Front half of a lift-out debris canister for a pool robot; 5,000 a year. Datum: floor, mid-width, midway between axles; y rearward, z up, mm.

Water enters from below through a collar, outside x ±95.6, y −118.6 to −95.4, top z 53.2. The foam round it is to be pressed down to z 50.8. At the rear a filter basket's flange, x ±119, z 48 to 232, meets this part through foam at y −88. The flange has 3.4 holes at x ±115.2, z 70 and 218. A second, finer basket follows, with a like flange at y −81.5 to −79 and the same holes; the side clips hook behind that one. A wall stands ahead at y −150.

It also carries side clips (2.9 screws at x ±114.6, z 184 and 200, y −120), a handle (3.9 screws at x ±50, z 239), an inlet flap (2.9 screws at x −80, 0, 80, z 63, y −123), and a 26 mm plug on top at y −113, z 228.

It holds wet debris, up to 2 kg with the baskets, at about 3 kPa inside. We want at least 1.6 litres in this half.

Wet leaves, chlorine and daily handling suit polypropylene, with walls of 2.5 mm. The sloping lower front keeps that throughout, because its inside is set back by 2 mm at foot and top alike. With 0.8 mm at the foot and 1.7 mm at the top, it would be 2.1 mm thick at its top and only 1.3 mm at its foot, where the pressure bends it. The same 2 mm makes the slopes beside and above it about 3 mm thick. The shell tapers from the seam to its front at y −144, so the mould draws it forward. Slides from above and below form the plug's seat and the inlet. It holds about 1.8 litres.

The inlet is 192 × 24 mm, which leaves 0.4 mm round the collar. A level face about it, at z 50.8, presses the foam.

At the seam a flange 2.5 mm thick matches the baskets'. Four long pegs pass through both baskets' holes and locate them. At 3 kPa the front is pushed outward with about 120 N, so four upright ribs stiffen it; they stay inside y −150.

Bosses inside take the flap's screws, and blocks at the sides take the clips'. The handle's bosses stand above the shell, each on a gusset.

CAD program (CadQuery, mm):

```python
"""Canister shell."""

import math
import cadquery as cq

DRAFT, PIN_DRAFT = 1, 0.55  # degrees: the usual draft, and that of the screw holes
SKIN = 2.5  # the shell's wall
PILOT = 3.1
POST = 8
THROAT = (-94, 94, -117, -97)
THROAT_TOP = 48.8
COLLAR = 1.6
SHOULDER = 5.2
CAN_SEAM, CAN_FLANGE, CAN_RIM = -88, (119, 48, 232, 8), 2.5
SEAM_GAP = 2
CAN_BACK = CAN_SEAM + 2 * (SEAM_GAP + CAN_RIM)
SHELL = {CAN_SEAM: (112, 51, 228, 10), -131: (111, 52, 219, 10), -141: (108, 100, 213, 12), -144: (100, 110, 203, 12)}
SHELL_RIBS, INLET_GAP, INLET_SEAT = [55, 99], 0.4, THROAT_TOP + 2
CAN_PEGS, CAN_PEG = [(115.2, 70), (115.2, 218)], 3  # locate both baskets
CAP_Y, CAP_SEAT, CAP_D = -113, 228, 26
HANDLE_SCREWS = [(50, 239)]
FLAP_SCREWS, FLAP_Y = [(-80, 63), (0, 63), (80, 63)], -123
CLIP_Z, CLIP_LENGTH, CLIP_Y = 192, 30, -120
CLIP_SCREWS = [(114.6, CLIP_Z - 8), (114.6, CLIP_Z + 8)]


def lean(height, draft=DRAFT):
    return abs(height) * math.tan(math.radians(draft))


def pairs(*spots):
    """Each spot and its twin on the other side."""
    return [(side * x, z) for x, z in spots for side in (1, -1)]


def box(x0, x1, y0, y1, r=0):
    return x0, x1, y0, y1, r


def outline(size, z, by=0):
    """A rectangle with rounded corners at height z, moved inward."""
    x0, x1, y0, y1, r = size
    sketch = cq.Sketch().rect(x1 - x0 - 2 * by, y1 - y0 - 2 * by)
    if r:
        sketch = sketch.vertices().fillet(r - by)
    return sketch.moved(cq.Location(cq.Vector((x0 + x1) / 2, (y0 + y1) / 2, z)))


def prism(size, z0, z1, draft=DRAFT, plane="XY"):
    """An outline at z0, drawn out to z1 and narrowing by the draft (widening, if that is negative)."""
    ends = outline(size, z0), outline(size, z1, lean(z1 - z0, draft))
    return cq.Workplane(plane).placeSketch(*ends).loft(ruled=True)


def endways(size, rear, front, draft=DRAFT):
    """An outline in x and z, drawn out toward the front."""
    return prism(size, -rear, -front, draft, "XZ")


def turned(profile, at):
    """A profile (radius, y), revolved about an axis along y through at (x, z)."""
    return (
        cq.Workplane("XY")
        .polyline(profile)
        .close()
        .revolve(360, (0, 0, 0), (0, 1, 0))
        .translate((at[0], 0, at[1]))
    )


def peg(d, y0, y1, at, draft=DRAFT):
    """A round boss or core pin: d across at y0, narrowing toward y1."""
    return turned([(0, y0), (d / 2, y0), (d / 2 - lean(y1 - y0, draft), y1), (0, y1)], at)


def pilot(at, face, floor, d=PILOT):
    """The cored hole for a thread-forming screw, with its lead-in."""
    way, r = math.copysign(1, floor - face), d / 2 + 0.05
    return turned([(0, face), (r + 0.5, face), (r, face + way * 0.5), (r - lean(floor - face, PIN_DRAFT), floor), (0, floor)], at)


def can_flange():
    """The clips pass notches in the flange."""
    half, bottom, top, r = CAN_FLANGE
    notches = (
        cq.Workplane("XY")
        .box(12, 10, CLIP_LENGTH + 2, centered=(False, True, True))
        .translate((half - 0.95, CAN_SEAM, CLIP_Z))
        .mirror("YZ", union=True)
    )
    flange = cq.Workplane("XZ").placeSketch(outline(box(-half, half, bottom, top, r), -CAN_SEAM)).extrude(CAN_RIM)
    return flange.cut(notches)


def shell_form(depth=0):
    setbacks = (0, 0.82, 0.82, 1)  # shares of the depth; the middle two give the sloping lower front its full wall
    levels = [
        outline(box(-half, half, bottom, top, r), -y - depth * share, depth)
        for share, (y, (half, bottom, top, r)) in zip(setbacks, SHELL.items())
    ]
    return cq.Workplane("XZ").placeSketch(*levels).loft(ruled=True)


def canister_shell():
    front = min(SHELL)
    room = shell_form(SKIN)
    for at in FLAP_SCREWS:
        room = room.cut(peg(6.4, FLAP_Y, -140, at, -DRAFT))

    shell = shell_form().union(can_flange())
    for at in pairs(*CAN_PEGS):
        shell = shell.union(peg(CAN_PEG, CAN_SEAM, CAN_BACK - 0.4, at))
    for x, z in CLIP_SCREWS:
        boss = endways(box(x - 5.8, x + 3, z - 3, z + 3, 2.5), CLIP_Y, CAN_SEAM - 1, -0.7)
        shell = shell.union(boss.mirror("YZ", union=True))
    for x in SHELL_RIBS:
        rib = endways(box(x - 1.3, x + 1.3, 106, 212), -136, front - 4.5, 3)
        shell = shell.union(rib.mirror("YZ", union=True))
    visor = (
        cq.Workplane("XZ")
        .placeSketch(outline(box(-104, 104, 211, 215), 135), outline(box(-100, 100, 211.4, 213.6), 5 - front))
        .loft(ruled=True)
    )
    shell = shell.union(visor)
    for x, z in pairs(*HANDLE_SCREWS):
        tab = cq.Workplane("XZ").placeSketch(outline(box(x - 7, x + 7, z - 9, z + 5.5, 3), -CAN_SEAM)).extrude(CAN_RIM)
        gusset = endways(box(x - 1.5, x + 1.5, z - 16, z), CAN_SEAM - 1, CAN_SEAM - 11.5)
        shell = shell.union(tab).union(peg(POST, CAN_SEAM - 1, CAN_SEAM - 12, (x, z))).union(gusset)

    shell = shell.cut(room)
    for at in pairs(*CLIP_SCREWS):
        shell = shell.cut(pilot(at, CLIP_Y, CLIP_Y + 8.4, 2.3)).cut(peg(3.8, CAN_SEAM, CLIP_Y + 11, at))
    for at in pairs(*HANDLE_SCREWS):
        shell = shell.cut(pilot(at, CAN_SEAM, CAN_SEAM - 13))
    for at in FLAP_SCREWS:
        shell = shell.cut(pilot(at, FLAP_Y, FLAP_Y - 8.4, 2.3))
    return shell


def throat_outline(grow):
    x0, x1, y0, y1 = THROAT
    return box(x0 - grow, x1 + grow, y0 - grow, y1 + grow)


def inlet_seat():
    """The outline of the level face that presses on the inlet gasket."""
    return throat_outline(SHOULDER + 0.4)


def canister_inlet():
    return prism(throat_outline(COLLAR + INLET_GAP), 56, 45, -DRAFT)


def make_canister_shell():
    height = CAP_SEAT - 212
    cap_seat = (
        cq.Workplane("XY", origin=(0, CAP_Y, 212))
        .circle((CAP_D + 6) / 2 + lean(height))
        .extrude(height, taper=DRAFT)
        .cut(shell_form(1))
    )
    cap_hole = cq.Workplane("XY", origin=(0, CAP_Y, 214)).circle(CAP_D / 2).extrude(CAP_SEAT + 1 - 214)
    return (
        canister_shell()
        .union(cap_seat)
        .union(prism(inlet_seat(), INLET_SEAT, INLET_SEAT + 2, -DRAFT))
        .cut(cap_hole)
        .cut(canister_inlet())
    )


result = make_canister_shell()
```
